This is the fixed axle of a hub motor in an indoor robot's drive wheel. All lengths run from the middle of the tyre.

- Inboard, from 52 mm on, a 24 mm wide beam clamps it in a 17 mm slot, between a seat and a plate 15 mm apart. The brake's plate fills 44 to 52 mm and must not turn either.
- A seal for a 17 mm shaft runs at 30.5 to 34.5 mm.
- A 6003 bearing (17 mm bore) ends at 10.5 mm inboard and needs a stop there.
- Outboard, the stator's 17 mm hub spans 5 to 17.8 mm, with a 5 x 5 x 10 key.
- A 6002 bearing (15 mm bore) sits from 19 to 28 mm. A wave washer between the stator's hub and this bearing pushes it outboard.

A 5 mm and a 3 mm lead must get from the stator to the inboard end. The tyre, 82.5 mm in radius, brings 600 N upward over sills and 120 N sideways. Peak torque is 20 N m. Quantity: 400 a year.

Everything turns round this piece, so its seats must share one axis. I turn it from C45, mill it, then grind all seats in one holding and blacken it.

A 21 mm collar from -10.5 to 5 mm stops the bearing on one side and the stator on the other. The leads lie side by side in a 9 mm bore and come out through a 6 mm wide slot in the collar, where the metal is thickest. The full bore ends 2 mm past the tyre's middle, so the shaft is solid under the key. At 20 N m the key presses with 2,350 N on 3 x 5 mm of the axle, 157 MPa, and on only 2 x 5 mm of the stator's hub, 235 MPa. The hub's press fit takes a share of the torque, which I leave out here.

Two flats, 15 mm across, run over the last 30 mm and keep axle and brake from turning. The axle bends most at the beam's face: 600 N x 52 mm plus 120 N x 82.5 mm is 41 N m. The flatted, bored section has about 411 mm³, so 100 MPa, well below C45's yield.

The part in build123d (millimetres):

```python
"""Axle. It lies along z, which points outboard from the middle of the tyre; y is up."""

from build123d import *

SIDES = (1, -1)  # upper and lower flat
BREAK = 0.5  # lead-in chamfer
TRACK = 340
RIM_FLOOR = 19
INNER_BEARING, OUTER_BEARING = (17, 35, 10), (15, 32, 9)  # 6003 and 6002
WAVE_T = 1.2
COVER_BOSS = -10.5
STATOR_HUB = (5, RIM_FLOOR - WAVE_T)
AXLE_D, AXLE_AF, AXLE_BORE, AXLE_END, COLLAR_D = INNER_BEARING[0], 15, 9, -74, 21
AXLE_SLOT = (6, 13.5, -2.75)  # width, length, middle: the leads' way out
KEY_W, KEY_L, KEY_DEPTH, KEY_AT = 5, 10, 3, 11.5  # DIN 6885 A 5x5x10
FIT = 0.05  # play of the axle in its slot
STATOR_SEAT_D = AXLE_D + 0.03  # r6 in the stator's H7 bore
JOURNAL_D = OUTER_BEARING[0]
BRAKE_PLATE_T = 8
CARRIER_X = 106
CARRIER_W = 24
CARRIER_FACE = CARRIER_X + CARRIER_W / 2 - TRACK / 2
FLAT_END = CARRIER_FACE + BRAKE_PLATE_T
HANGING = (Align.CENTER, Align.CENTER, Align.MAX)


def half_section(points):
    """The (radius, z) outline of a turned piece."""
    with BuildSketch(Plane.XZ) as section:
        Polygon(*points, align=None)
    return section.sketch


def drilled(d, depth, z, way):
    """Half section of a blind hole with its drill point, from z toward way."""
    return half_section([(0, z), (d / 2, z), (d / 2, z + way * depth), (0, z + way * (depth + 0.3 * d))])


AXLE_TIP = RIM_FLOOR + OUTER_BEARING[2]
AXLE_STEP = STATOR_HUB[1] - 0.5
AXLE_INBOARD = [((AXLE_D - FIT) / 2 - BREAK, AXLE_END), ((AXLE_D - FIT) / 2, AXLE_END + BREAK), ((AXLE_D - FIT) / 2, FLAT_END),
                (AXLE_D / 2, FLAT_END + BREAK), (AXLE_D / 2, COVER_BOSS), (COLLAR_D / 2, COVER_BOSS)]
AXLE_OUTBOARD = [(JOURNAL_D / 2 - BREAK, AXLE_TIP), (JOURNAL_D / 2, AXLE_TIP - BREAK), (JOURNAL_D / 2, AXLE_STEP),
                 (STATOR_SEAT_D / 2 - 0.3, AXLE_STEP), (STATOR_SEAT_D / 2, AXLE_STEP - 0.3), (STATOR_SEAT_D / 2, STATOR_HUB[0]), (COLLAR_D / 2, STATOR_HUB[0])]
AXLE_BORE_L = 2 - AXLE_END

with BuildPart() as axle:
    revolve(half_section([(0, AXLE_END), *AXLE_INBOARD, *AXLE_OUTBOARD[::-1], (0, AXLE_TIP)]), Axis.Z)
    revolve(drilled(AXLE_BORE, AXLE_BORE_L, AXLE_END, 1), Axis.Z, mode=Mode.SUBTRACT)
    with Locations(*[(0, s * (AXLE_AF / 2 + 2), FLAT_END) for s in SIDES]):
        Box(AXLE_D, 4, FLAT_END - AXLE_END, align=HANGING, mode=Mode.SUBTRACT)
    with BuildSketch(Plane.XZ):
        with Locations((0, AXLE_SLOT[2])):
            SlotOverall(AXLE_SLOT[1], AXLE_SLOT[0], rotation=90)
    extrude(amount=COLLAR_D, both=True, mode=Mode.SUBTRACT)
    with BuildSketch(Plane.XZ.offset(KEY_DEPTH - AXLE_D / 2)):
        with Locations((0, KEY_AT)):
            SlotOverall(KEY_L, KEY_W, rotation=90)
    extrude(amount=-KEY_W, mode=Mode.SUBTRACT)

result = axle.part
```
